We need the fixed panel above the electrical door on a compressor cabinet; 200 a year. It carries the operator's desk and gives the door's latches something to pull on.

Datum: middle of the panel's lower edge, on the outer face.

- Posts stand either side, 475 mm apart. Each has two M6 nuts, 129 and 219 mm up and 18 mm behind the outer face, with their axes pointing across the panel.
- The roof's edge is 249 mm up.
- A sloping desk box is fixed behind the panel. Its mouth is 340 wide and 205 high, centred, with its lower edge 26 mm up.
- Two latch tongues, 250 mm apart, reach 9 mm above the datum. They close 30 mm behind the outer face.

The desk carries about 1 kg and the push of a hand. Indoors, dusty, up to 60 °C inside.

The panel has to fill 475 x 249 mm, yet most of it is a hole for the desk. What remains is a frame: 67 mm at each side, 26 mm below and only 17.5 mm above.

A flat sheet with such thin strips would bend under a hand, so all four edges are folded back 30 mm. The same depth puts the lower flange's edge exactly where the latch tongues close, and they pull against it without a separate striker. The end flanges lie against the posts and take four 6.6 mm holes for the M6 screws, which stay out of sight from the front.

I choose 1.5 mm DC01, laser-cut and bent, then powder-coated once the desk has been welded in. At 200 a year a press tool would not pay. The corners are left open by a small gap, so the flanges can be folded without touching.

The panel itself is 474 mm wide and 248.5 mm high, which leaves 0.5 mm at each post and under the roof's edge. At the full 475 x 249 mm it would have no room to go in: powder of 0.08 mm on each end flange alone would make it 0.16 mm too wide, before any error in the bends. The height is taken off the top, so the holes and the desk's mouth keep their heights. The screws draw the end flanges and the posts together.

CAD program (build123d, mm):

```python
"""Console panel, lying on its back: y points up the panel, and z out of its outer face."""

from itertools import pairwise
from build123d import *

CAB_L = 1280
EAVE_Z = 1365
SHEET_T = 1.5
CORNER_GAP = 0.5
FIXED_GAP = 0.5  # from a fixed panel to each post and to the roof's edge, for powder and bending errors
POST_W = 125
MID_POST_W = 80
WALL_D = 30
SCREW_IN = 18
CONSOLE_Z = 1116
HEADER_SCREW_Z = (1245, 1335)
SIDE_BAY = (CAB_L - 2 * POST_W - MID_POST_W) / 2
RECESS_W = 340
RECESS_H = 205
RECESS_Z = 1142
CLEAR = {4: 4.5, 5: 5.5, 6: 6.6, 8: 9, 10: 11, 12: 13.5, 16: 17.5}
X, Y, Z = Vector(1, 0, 0), Vector(0, 1, 0), Vector(0, 0, 1)
HOME = Location()


def at(origin, z=Z, x=None):
    """A place whose z axis, and x axis if given, point as named."""
    return Location(Plane(origin=origin, z_dir=z, x_dir=x or (Y if abs(z.X) > 0.99 else X - z * z.X)))


def raised(places, height):
    return [p * Pos(0, 0, height) for p in places]


def end_holes(width, bottom):
    """In the end flanges of a fixed panel, where it meets the posts."""
    return [at((side * width / 2, z - bottom, -SCREW_IN), X * -side) for side in (-1, 1) for z in HEADER_SCREW_Z]


CUT = Mode.SUBTRACT


def rod(d, start, end, *places, mode=Mode.ADD):
    """A cylinder along the z of each place."""
    with Locations(*raised(places or [HOME], (start + end) / 2)):
        Cylinder(d / 2, end - start, mode=mode)


def bore(d, start, end, *places):
    rod(d, start, end, *places, mode=CUT)


def pierce(d, *places):
    """Holes through the sheet that lies at each place."""
    bore(d, -8, 8, *places)


def block(x, y, z, place=HOME, mode=Mode.ADD):
    """A box; each size is a range, or a length about the middle."""
    spans = [s if isinstance(s, tuple) else (-s / 2, s / 2) for s in (x, y, z)]
    with Locations(place * Pos(*(sum(s) / 2 for s in spans))):
        Box(*(abs(b - a) for a, b in spans), mode=mode)


def bend_radius(t):
    return t if t < 6 else 1.25 * t


def folded(line, t, start, end, plane=Plane.XY):
    """Sheet folded along a line, with the metal on its left."""
    near = [Vector(p) for p in line]
    left = [Z.cross((b - a).normalized()) for a, b in pairwise(near)]
    far = [p + (m + n) * (t / (1 + m.dot(n))) for p, m, n in zip(near, [left[0], *left], [*left, left[-1]])]
    with BuildSketch(plane.offset(start)) as section:
        Polygon(*near, *far[::-1], align=None)
        for a, b, (m, n) in zip(near[1:], far[1:], pairwise(left)):
            outer, inner = (a, b) if m.cross(n).Z > 0 else (b, a)
            fillet(section.vertices().sort_by_distance(inner)[0], bend_radius(t))
            fillet(section.vertices().sort_by_distance(outer)[0], bend_radius(t) + t)
    extrude(section.sketch, end - start, dir=plane.z_dir)


def relief(t):
    """How far a bend ends short of a box's corner."""
    return bend_radius(t) + t + 0.5


def tray(w, h, depth, t, place=HOME, lips=(0, 0)):
    """A pan with its face on z = 0 and four flanges below. Lips (on the x sides, on the y sides) turn in, or out if negative."""
    for turn, span, length, lip, short in ((0, w, h, lips[0], t + CORNER_GAP), (90, h, w, lips[1], 0)):
        side = place * Rot(0, 0, turn)
        half = [(span / 2 - lip, -depth)] * bool(lip) + [(span / 2, -depth), (span / 2, 0)]
        folded(half + [(-x, z) for x, z in half[::-1]], t, relief(t) - length / 2, length / 2 - relief(t), Plane(side * Rot(90, 0, 0)))
        for s in (-1, 1):
            block((s * span / 2, s * (span / 2 - t)), length - 2 * short, (relief(t) * any(lips) - depth, -relief(t)), side)


def fixed_panel(width, bottom):
    high = EAVE_Z - FIXED_GAP - bottom
    tray(width - 2 * FIXED_GAP, high, WALL_D, SHEET_T, Pos(0, high / 2))
    pierce(CLEAR[6], *end_holes(width, bottom))


with BuildPart() as part:
    fixed_panel(SIDE_BAY, CONSOLE_Z)
    block(RECESS_W, (0, RECESS_H), 2 * SHEET_T, Pos(0, RECESS_Z - CONSOLE_Z), CUT)

result = part.part
```
